Close the aft end of an underwater vehicle's electronics housing against 30 bar of seawater, with a proof test at 45 bar. The housing is an aluminium tube of 360 mm outside diameter. From its end, the bore is 348 mm for 15 mm, then narrows at 15° to a finely bored 345 mm that runs to a depth of 48 mm. Six countersunk M5 holes stand 10 mm from the end, every 60°.

Seven fittings pass through the cap: six with M16 × 1.5 threads and one with M20 × 1.5, whose locking sleeve is 36 mm across and is turned by hand. Inside, the cap carries an electronics tray by its end flange. The flange is 160 mm wide, reaches from 32 mm below the centre to 14 mm above it, and has two M6 clearance holes 60 mm either side of the centre. A zinc anode with an M5 screw sits outside. Twelve caps are needed a year, and the shop's lathe can't swing this diameter.

Thirty bar over a 304 mm pocket decides the floor. Taken as a simply supported plate, 30 mm of aluminium sees 1.25 × 3 × 152² / 30² = 96 MPa, and 144 MPa in the proof test. The ports raise that locally. A 20 mm floor would reach 325 MPa in the test and yield.

As the lathe can't take it, the cap is sawn from 6061-T6 bar, milled from both sides and hard anodised. Its threads and the anode's seat are masked from the coat, which would cut the zinc off from the metal. A 12 mm flange bears on the tube's end. The 46 mm spigot has 0.2 mm of play and two grooves for 5.33 mm O-rings, which the bore squeezes by about 18%. Six radial M5 threads take the tube's screws.

The ports lie on a radius of 112 mm, outside the tray's flange. Neighbours stand at least 58 mm apart, which leaves room for fingers round the sleeves. The tray's two M6 threads are blind, so they open no path for water. Four M8 threads in the outer face lie over the rim, outside the pocket.

The model, in CadQuery:

```python
"""Electronics aft cap. Its outer face lies on z = 0 and z runs into the housing, so the tube's end is at z = 12; y points up."""

import math
import cadquery as cq

MOUNT_R, MOUNT_ANGLES = 160, (50, -58)
TUBE_D = 360
SEAL_BORE = 345
MOUTH_BORE = 348
MOUTH_L = 15
SPIGOT_L = 46
SPIGOT_PLAY = 0.2
BIG_ROOT = 336.4
BIG_GROOVE = 7.2
BIG_GROOVES = (22, 33)
LOCK_Z, LOCK_ANGLES = 10, range(30, 360, 60)
CAP_FLANGE, CAP_FLOOR, CAP_POCKET, CAP_LEAD, CAP_ANODE = 12, 30, 304, 3, (150, 90)  # the floor stays under yield at its ports in a proof test of 45 bar
PORT_R = 112
PORT_D = 16
POWER_PORT_D = 20
PORT_THREADS = {"Connector": PORT_D, "Vacuum plug": PORT_D, "Relief valve": PORT_D, "Power connector": POWER_PORT_D}
AFT_PORTS = {"Connector": [(PORT_R, a) for a in (15, 45, 165, 345)], "Power connector": ((PORT_R, 135),), "Vacuum plug": ((PORT_R, 195),), "Relief valve": ((PORT_R, 75),)}
TRAY_SCREW = 60
PITCH = {5: 0.8, 6: 1, 8: 1.25}


def sin(a):
    return math.sin(math.radians(a))


def cos(a):
    return math.cos(math.radians(a))


def polar(r, angle):
    return r * cos(angle), r * sin(angle)


def both(*angles):
    """Each angle and its mirror image across the y axis."""
    return [b for a in angles for b in (a, 180 - a)]


def tapped(body, plane, points, m, engaged, lead=0):
    """Cuts tapped holes down the plane's normal; the plane stands `lead` above their mouths."""
    thread = engaged + 2 * PITCH[m]
    d = round(m - PITCH[m] + 0.01, 1)
    return (
        body.copyWorkplane(cq.Workplane(plane))
        .pushPoints(points)
        .cboreHole(d, m, lead + thread, lead + thread + 2 * PITCH[m])
    )


def groove(d, root, start, width):
    """The four corners of an O-ring groove, in rising z."""
    return [(d, start), (root, start), (root, start + width), (d, start + width)]


def spigot(shoulder):
    """The section of a spigot with its two O-ring grooves, from its shoulder to its tip."""
    mouth, seal = MOUTH_BORE - SPIGOT_PLAY, SEAL_BORE - SPIGOT_PLAY
    steps = [(mouth, 0), (mouth, MOUTH_L - 1), (seal, MOUTH_L - 1), *[c for z in BIG_GROOVES for c in groove(seal, BIG_ROOT, z, BIG_GROOVE)],
             (seal, SPIGOT_L - 1), (seal - 2, SPIGOT_L)]
    return [(d, shoulder + z) for d, z in steps]


CAP_L = CAP_FLANGE + SPIGOT_L
OUTER_FACE = cq.Plane(origin=(0, 0, 0), xDir=(-1, 0, 0), normal=(0, 0, -1))
FLOOR = cq.Plane(origin=(0, 0, CAP_FLOOR), xDir=(1, 0, 0), normal=(0, 0, 1))

# Turned body, from the corners (diameter, z) of its section
rim = [(TUBE_D - 2 * CAP_LEAD, 0), (TUBE_D, CAP_LEAD), (TUBE_D, CAP_FLANGE)]
section = [(0, 0), *rim, *spigot(CAP_FLANGE), (CAP_POCKET, CAP_L), (CAP_POCKET, CAP_FLOOR), (0, CAP_FLOOR)]
cap = (
    cq.Workplane("XZ")
    .polyline([(d / 2, z) for d, z in section])
    .close()
    .revolve(360, (0, 0, 0), (0, 1, 0))
)

# Ports through the floor
for fitting, spots in AFT_PORTS.items():
    cap = (
        cap.copyWorkplane(cq.Workplane(FLOOR))
        .pushPoints([polar(*p) for p in spots])
        .hole(PORT_THREADS[fitting])
    )

# Lock screws round the spigot, each cut from 1 mm outside it
for a in LOCK_ANGLES:
    x, y = polar((MOUTH_BORE - SPIGOT_PLAY) / 2 + 1, a)
    seat = cq.Plane(origin=(x, y, CAP_FLANGE + LOCK_Z), xDir=(0, 0, 1), normal=(cos(a), sin(a), 0))
    cap = tapped(cap, seat, [(0, 0)], 5, 6, lead=1)

# Mounts and anode on the outer face, tray bolts in the floor
cap = tapped(cap, OUTER_FACE, [polar(MOUNT_R, a) for a in both(*MOUNT_ANGLES)], 8, 15)
cap = tapped(cap, OUTER_FACE, [polar(*CAP_ANODE)], 5, 8)
cap = tapped(cap, FLOOR, [(side * TRAY_SCREW, 0) for side in (1, -1)], 6, 12)

result = cap
```
